This gear turns one wheel of a small toy, through a rubber ring that slips when a child pushes the toy. Datum: the toy's middle plane, y outward along the axle.

- Fixed steel axle, 1.5 mm; 51 rpm; no regular greasing
- Pinion: 9 straight teeth, module 0.3, shifted by +0.35 module, 5.85 mm from the axle, y 5.9 to 7.96; ratio 30 to 9
- Worm wheel, in one piece with the pinion: 7.8 mm across its teeth, y 4.1 to 5.9; this part's inner end must pass beside it
- Housing: a block ends at y 3.8; a wall from y 8.25 to 10.55 has a slot 6.1 mm wide
- A hollow of 5.0 mm radius surrounds the teeth
- O-ring 3 x 1.5 mm, centred at y 13, in the hub's bore of 5.5 mm; it must be squeezed by a fifth, and slips at 10 mN m
- The hub starts at y 10.7; its floor is at y 14.0
- A hand on the toy can press the hub on this part with 25 N
- 200,000 a year

Gear and ring sit on opposite sides of the housing wall, so one moulding reaches from y 3.85 to 14. That also gives a bore 10 mm long. With 0.08 mm of play, the wheel can wobble by only about half a degree.

Acetal runs dry on steel, and is moulded with two pins that meet in the bore.

The 30 teeth are shifted inward by 0.35 module, to match the pinion at standard centres. They end at 4.76 mm radius, clear of the 5 mm hollow. At the slip torque they carry 10 / 4.5 = 2.2 N.

A neck of 5.3 mm passes through the slot with 0.4 mm a side. It runs on under the hub to y 12, where only 0.1 mm of gap is left. So under a hand's weight the hub rests on the neck and doesn't crush the ring.

From y 12 the seat is 3.1 mm across. In a 5.5 mm bore that leaves 1.2 mm for the 1.5 mm ring, a squeeze of 20 %.

The model, in FreeCAD:

```python
"""Wheel gear. Gear, neck and the seat of the clutch ring; z runs outward from the robot's middle."""

import math
import FreeCAD as App
import Part
from FreeCAD import Vector

MODULE, PRESSURE, BACKLASH, SHIFT = 0.3, 20, 0.03, 0.35
GEAR_N = 30
GEAR_DEPTH = (1.2, 1.25)
AXLE_D = 1.5
HUB_Y, HUB_D, NECK_D, GEAR_Y, GEAR_W = 3.85, 3.3, 5.3, 6.2, 1.8
RING_Y = 13
RING_ROOM = 2
SEAT_D = 3.1
BORE_PLAY = 0.08
SIDES = (1, -1)


def teeth(count, shift=0.0, addendum=1.0, dedendum=1.25, backlash=BACKLASH):
    """An involute gear's outline, with a tooth on +X."""
    angle, pitch = math.radians(PRESSURE), MODULE * count / 2
    base, tip, root = pitch * math.cos(angle), pitch + MODULE * (addendum + shift), pitch - MODULE * (dedendum - shift)
    involute = lambda a: math.tan(a) - a
    half = lambda r: (MODULE * (math.pi / 2 + 2 * shift * math.tan(angle)) - backlash) / (2 * pitch) + involute(angle) - involute(math.acos(min(base / r, 1)))
    radii = [max(base, root) + (tip - max(base, root)) * (k / 4) ** 1.5 for k in range(5)]
    edges = []
    for n in range(count):
        at = lambda r, way, tooth=n: Vector(r * math.cos(2 * math.pi * tooth / count + way * half(r)), r * math.sin(2 * math.pi * tooth / count + way * half(r)), 0)
        for way in SIDES:
            flank = Part.BSplineCurve()
            flank.interpolate([at(r, way) for r in radii])
            edges.append(flank.toShape())
            if root < base:
                edges.append(Part.makeLine(at(root, way), at(base, way)))
        edges.append(Part.makeLine(at(tip, -1), at(tip, 1)))
        edges.append(Part.makeLine(at(root, 1), at(root, -1, n + 1)))
    return Part.Face(Part.Wire(Part.sortEdges(edges)[0]))


bore, hub, neck, seat = (AXLE_D + BORE_PLAY) / 2, HUB_D / 2, NECK_D / 2, SEAT_D / 2
face, step, end = GEAR_Y + GEAR_W - 0.05, RING_Y - RING_ROOM / 2, RING_Y + RING_ROOM / 2

gear = teeth(GEAR_N, -SHIFT, *GEAR_DEPTH)
gear.translate(Vector(0, 0, GEAR_Y))
gear = gear.extrude(Vector(0, 0, face - GEAR_Y))

profile = [(0, HUB_Y), (hub - 0.05, HUB_Y), (hub, GEAR_Y), (hub, face), (neck + 0.05, face), (neck, step), (seat, step), (seat, end - 0.2), (seat - 0.2, end), (0, end), (0, HUB_Y)]
shaft = Part.Face(Part.makePolygon([Vector(x, 0, z) for x, z in profile]))
shaft = shaft.revolve(Vector(0, 0, 0), Vector(0, 0, 1), 360)

part = gear.fuse(shaft).removeSplitter()
part = part.cut(Part.makeCylinder(bore, end - HUB_Y, Vector(0, 0, HUB_Y)))
part = part.cut(Part.makeCone(bore + 0.3, bore, 0.3, Vector(0, 0, HUB_Y)))

result = part
Part.show(result)
```
